- Carries the light of two lamps at the back of a drive bay to the tray's front, as two separate signals.
- Datum: middle of the tray's underside at the case's front edge; y forward, z up (mm).
- The lamps' board faces forward at y -194. Light is taken in on axes at z 14.5 and 21.5.
- The front's face is at y 4. Its windows show x -53 to -51, z 4 to 12.5 and 15.5 to 24.
- Side room: the drive's flank is at x -50.8 and the bay's wall at x -53.25.
- It is carried by the tray's steel side wall: x -51.9 to -51.1, up to z 11.2, with 2.5 holes at y -167.5, -105 and -42, z 7.15, countersunk to 3.6 on the drive's side.
- Guide ribs on that wall, at y -178.5 and -70 and about 12 long, must stay clear.
- It rides with the tray; no other load. 35 °C at the intake.
- Needed: 36,000 a year.

Between drive and bay wall there are only 2.45 mm, so the piece is flat: 1.8 mm thick, from x -52.9 to -51.1. It is moulded in clear PC in a plain two-plate mould.

Two bars, each 2.5 mm high, run above the steel wall's edge from y -192, 2 mm in front of the lamps' board. Over the last stretch, from y -15 to -2, each one flares to a lens 8.5 mm high that fills its window. Between the feet the bars stay apart, which limits the light that crosses from one signal to the other. At their rear ends it is the short gap to the lamps that keeps the signals separate. The lamps are 7 mm apart; from 12 mm away, a plain wide-beam lamp throws (12² / (12² + 7²))² = 0.56 as much light on the other bar as on its own, and a dark signal looks lit. From 2 mm away it is (2² / (2² + 7²))² = 0.006. The bars' outer side has a bevel there, 1 mm deep over the last 5 mm: it widens the gap to the bay's wall from 0.35 to 1.35 mm at the tip, so that they don't catch on the wall as the tray goes in. The tip is then only 0.8 mm thick, but so near the lamp it still takes in more light than the full 1.8 mm does from 12 mm.

Three feet join them and lie on the outside of the steel wall. They are 1 mm thick there and stand clear of the guide ribs. A peg on each foot passes through the wall and is heat-staked into the countersink. The head ends flush, which matters because the drive is 0.3 mm away, and no screws are needed for 36,000 pieces.

The part in FreeCAD (millimetres):

```python
"""Light pipe. Brings the light of a bay's two lamps to the front. Its bars start 2 mm from the lamps' board, so that each takes in only its own lamp's light; its pegs are heat-staked flush in the wall."""

import FreeCAD as App
import Part
from FreeCAD import Vector

PAN_T = 0.8
PAN_X = 51.9
DRIVE_HOLE_Z = PAN_T + 6.35
FACE_Y = 4
PIPE_X0, PIPE_X1, PIPE_END, PIPE_FOOT_YS, PIPE_ZS = -52.9, -51.1, -192, (-167.5, -105, -42), (14.5, 21.5)
BEVEL, BEVEL_L = 1, 5  # leads the bars' rear ends past the bay's wall
LENS_ZS, STAKE_D, STAKE_HEAD = ((4, 12.5), (15.5, 24)), 2.5, 3.6

staked = True


def prism(points, direction):
    return Part.Face(Part.makePolygon(points + points[:1])).extrude(direction)


bars = []
for z, (z0, z1) in zip(PIPE_ZS, LENS_ZS):
    neck = [(-2, min(z1, z + 2.5)), (-15, z + 1.25), (PIPE_END, z + 1.25), (PIPE_END, z - 1.25), (-15, z - 1.25), (-2, z0)]
    outline = [Vector(PIPE_X0, y, h) for y, h in [(FACE_Y, z0), (FACE_Y, z1), *neck]]
    bars.append(prism(outline, Vector(PIPE_X1 - PIPE_X0, 0, 0)))

bevel_z = PIPE_ZS[0] - 2
bevel = prism(
    [
        Vector(PIPE_X0, PIPE_END, bevel_z),
        Vector(PIPE_X0 + BEVEL, PIPE_END, bevel_z),
        Vector(PIPE_X0, PIPE_END + BEVEL_L, bevel_z),
    ],
    Vector(0, 0, PIPE_ZS[1] - PIPE_ZS[0] + 4),
)
bars = [bar.cut(bevel) for bar in bars]

foot_z0, foot_z1 = LENS_ZS[0][0], PIPE_ZS[1]
feet = [
    Part.makeBox(-PAN_X - PIPE_X0, 5, foot_z1 - foot_z0, Vector(PIPE_X0, y - 2.5, foot_z0))
    for y in PIPE_FOOT_YS
]

r, head = STAKE_D / 2, STAKE_HEAD / 2
axis = Vector(1, 0, 0)
pegs = []
for y in PIPE_FOOT_YS:
    base = Vector(-PAN_X, y, DRIVE_HOLE_Z)
    if staked:
        shank = PAN_T - (head - r)
        pegs.append(Part.makeCylinder(r, shank, base, axis))
        pegs.append(Part.makeCone(r, head, head - r, base + axis * shank, axis))
    else:
        pegs.append(Part.makeCylinder(r - 0.05, PAN_T + 0.35, base, axis))

result = bars[0].multiFuse(bars[1:] + feet + pegs).removeSplitter()
Part.show(result)
```
